Line the inside of an aluminium thigh cuff, so that it can be worn for hours over shorts.

The cuff is a strip 35 mm wide and 2 thick. From its middle it runs flat for 12 mm each way, curves through 80° at a mean radius of 63 mm, and ends in 14 mm of straight. Strap slots begin 6.5 mm into each straight end and have to stay open. Two button-head screws sit on the inside, 10 mm above and below the middle; their heads are 5.7 mm wide and 1.65 high.

The thigh presses with up to 100 N on one side. The pad is changed when it is worn or soiled. Ten frames a year.

The thigh should rest on neither the cuff's long edges nor its screw heads. Foam sheet 3 mm thick keeps it off both: unloaded, it stands 1.35 mm above the heads, which sit in two 7 mm holes. It has to be closed-cell EVA of about 50 kg/m³. The 100 N on one side, spread evenly over the 53 × 35 mm that the backed foam shows to that side, makes 54 kPa, and such foam then gives by a quarter to a third, at most 1 mm. A soft open-cell foam would be pressed flat.

The pad is 38 mm wide, so it overhangs the 35 mm cuff by 1.5 mm on each edge. It follows the cuff's curve and then stops 4 mm into the straight ends, 2.5 mm short of the strap slots, so the webbing runs freely.

I cut it flat from sheet, which needs no die at ten a year, and form it warm to the curve. A pad that already has the shape does not pull at its adhesive. Stuck on, it can be peeled off and replaced without removing the cuff.

CAD program (build123d, mm):

```python
"""Thigh pad."""

from math import copysign, cos, radians, tan
from build123d import *

BAND_T = 2
BAND_FLAT = 12
BAND_ANGLE = 80
THIGH_R = 63
BAND_SCREW_PITCH = 20
PAD_W, PAD_T, PAD_END, PAD_HOLE = 38, 3, 4, 7


def bent(here, angle, radius, slant=0):
    lift, drift = copysign(radius, angle), radians(abs(angle)) * radius * tan(radians(slant))
    return here * Rot(0, 0, -slant) * Pos(0, drift, lift) * Rot(0, -angle, 0) * Pos(0, 0, -lift) * Rot(0, 0, slant)


def filled(step):
    return (*step, 0, 0, 0)[:4]


def strip(width, thick, ahead, behind=()):
    """A strip that runs from the origin along +x (ahead) and along -x (behind), and bends towards +z."""
    with BuildPart() as part:
        for here, steps in ((Location(), ahead), (Rot(0, 0, 180), behind)):
            start = 0
            for run, angle, radius, slant in map(filled, steps):
                end = width / 2 * tan(radians(slant))
                with BuildSketch(Plane(here * Pos(0, 0, -thick / 2))):
                    Polygon((-start, -width / 2), (run - end, -width / 2), (run + end, width / 2), (start, width / 2), align=None)
                extrude(amount=thick)
                here, start = here * Pos(run, 0, 0), end
                if not angle:
                    continue
                section = Face.make_rect(width / cos(radians(slant)), thick, Plane.YZ)
                if slant:
                    loft([section.moved(bent(here, angle * k / 8, radius, slant) * Rot(0, 0, -slant)) for k in range(9)])
                else:
                    pivot = Plane(here * Pos(0, 0, copysign(radius, angle)))
                    revolve(section.moved(here), Axis(pivot.origin, pivot.y_dir * -copysign(1, angle)), abs(angle))
                here = bent(here, angle, radius, slant)
    return part.part


def pair(middle, pitch):
    return middle - pitch / 2, middle + pitch / 2


def pad_steps(radius):
    return [(BAND_FLAT, BAND_ANGLE, radius - (BAND_T + PAD_T) / 2), (PAD_END,)]


radius = THIGH_R

with BuildPart() as part:
    add(strip(PAD_W, PAD_T, pad_steps(radius), pad_steps(radius)))
    with Locations(*[(0, y) for y in pair(0, BAND_SCREW_PITCH)]):
        Cylinder(PAD_HOLE / 2, 2 * PAD_T, mode=Mode.SUBTRACT)  # room for the screw heads

result = part.part
```
